Something has to protect the front axle beam where a gas spring's rod presses on it. The beam is 40 x 40 mm steel tube with a 2 mm wall and 3 mm corner radii. The rod is 12 mm thick, with a blunt tip that touches on a flat 4 mm across. It stands upright on the beam's top, on its centreline, 165 mm from the axle's pivot.

The push is 1,200 to 1,600 N. The beam rocks 5° each way, so the tip slides nearly 3 mm and can lift off and land again. A kingpin block stands up from the beam's end, 20 mm outboard of the rod's axis. The spring's height is adjustable, so your thickness is free up to 10 mm. Expect soil and water. Ten a year.

A 1,600 N push on a 4 mm flat is about 127 MPa under the tip, and the beam's wall is only 2 mm. The load has to be spread, and the rubbing kept off the tube.

A square of mild steel does both: 30 x 30 mm, laser cut from 4.76 mm sheet and welded to the beam. Mild steel welds to the tube without special care, and 127 MPa is below its yield of 235 MPa. That holds only while the tip sits flat. When the beam rocks, the tip bears on the rim of its flat, and the steel yields there until about 2.3 mm² carries the 1,600 N at some 700 MPa, three times its yield. At 5° that is a dent less than 0.1 mm deep, which a 4.76 mm plate can spare.

The size comes from the neighbours. From the rod's axis it reaches 15 mm each way, so the 12 mm rod keeps 9 mm to the edge and slides less than 3. It also leaves 5 mm of beam along both sides and 5 mm to the kingpin block, which is room for the weld. The corners are rounded to 3 mm. The plate is coated together with the axle.

The model, in OpenSCAD:

```openscad
// Wear plate.

$fn = 96;

PLATE = 4.76;
WEAR_PLATE = 30;
CORNER_R = 3;

module panel(w, h, r) {
    offset(r = r)
        square([w - 2 * r, h - 2 * r], center = true);
}

linear_extrude(height = PLATE)
    panel(WEAR_PLATE, WEAR_PLATE, CORNER_R);
```
